- Takes the welding current from the centre of a turning table down to a slip ring: 800 A at 60% duty, at up to 0.5 rpm.
- Datum: the slip ring's lower end, height 0, on the table's axis.
- Slip ring: copper, bore 50, outside 80, 52 high. Four spring-loaded brushes press on it evenly from four sides. It warms in use and must stay in place.
- Top: a steel disc in the table, underside at 217, with a centring recess 60 diameter and 3 deep. Three M6 screws come down through it on a 28 circle, reaching 14.5 into this part.
- On the way it passes fixed plates with 90 holes, between 46 and 92 high. It must not touch them.
- It is lowered from above through a 90 hole, slip ring fitted.
- 60 a year.

Copper seems the obvious choice for 800 A, but the section is large. Steel 60 across and 0.22 m long has about 12 µΩ, so it loses 12 x 10⁻⁶ x 800² = 7.7 W. Turned S235 bar does the job for much less money.

The body is 59.9 in diameter, to slip into the 60 recess, and leaves 15 mm all round in the 90 holes. The slip ring reaches 6 mm into the lowest of them and still leaves 5 mm. The shaft ends at 220, on the recess floor, so the three screws press the end face home for good contact. Their M6 threads are 16 deep.

Below 52 the shaft steps down to 50.08, a press fit for the slip ring, which seats against the shoulder. Copper grows more than steel when warm and the press loses grip, so a groove just under the ring takes a circlip. The shaft runs on 8 mm below to support it.

CAD program (CadQuery, mm):

```python
"""Earth shaft."""

import cadquery as cq

TABLE_TOP = 600
INSERT_T = 15
INSERT_ANGLE = 60
SHAFT_PCD = 28
SHAFT_PILOT = 3
SHAFT_THREAD = 16
PILOT_PLAY = 0.1
EARTH_D = 60
EARTH_TAIL = 8
SLIP_BORE = 50
SLIP_PRESS = 0.08
SLIP_H = 52
SLIP_Z = 368
EARTH_L = TABLE_TOP - INSERT_T + SHAFT_PILOT - SLIP_Z
LEAD_IN = 1
PITCH = {3: 0.5, 4: 0.7, 5: 0.8, 6: 1, 8: 1.25, 10: 1.5, 12: 1.75, 16: 2}
SLIP_CLIP = (47, 2.15, 2, 5.1, 6.9)


def tap(size, depth, places):
    """Blind tapped holes, drilled three pitches deeper than their thread."""
    core, bottom = (size - PITCH[size]) / 2, depth + 3 * PITCH[size]
    hole = (
        cq.Workplane("XZ")
        .polyline([(0, 0), (size / 2, 0), (size / 2, -depth), (core, -depth), (core, -bottom), (0, -bottom - 0.6 * core)])
        .close()
        .revolve(360, (0, 0, 0), (0, 1, 0))
        .val()
    )
    return places.eachpoint(lambda place: hole.moved(place))


slip_r = (SLIP_BORE + SLIP_PRESS) / 2
earth_r = (EARTH_D - PILOT_PLAY) / 2

shaft = (
    cq.Workplane("XZ")
    .polyline([
        (0, -EARTH_TAIL),
        (slip_r - LEAD_IN, -EARTH_TAIL),
        (slip_r, -EARTH_TAIL + LEAD_IN),
        (slip_r, SLIP_H),
        (earth_r, SLIP_H),
        (earth_r, EARTH_L - LEAD_IN),
        (earth_r - LEAD_IN, EARTH_L),
        (0, EARTH_L),
    ])
    .close()
    .revolve(360, (0, 0, 0), (0, 1, 0))
)

# the clip keeps the slip ring on when the current warms it
diameter, width, *_ = SLIP_CLIP
clip_groove = cq.Workplane("XY", origin=(0, 0, -width)).circle(diameter).circle(diameter / 2).extrude(width)
shaft = shaft.cut(clip_groove)

bolt_circle = cq.Workplane("XY", origin=(0, 0, EARTH_L)).polarArray(SHAFT_PCD / 2, INSERT_ANGLE, 360, 3)
shaft = shaft.cut(tap(6, SHAFT_THREAD, bolt_circle))

result = shaft
```
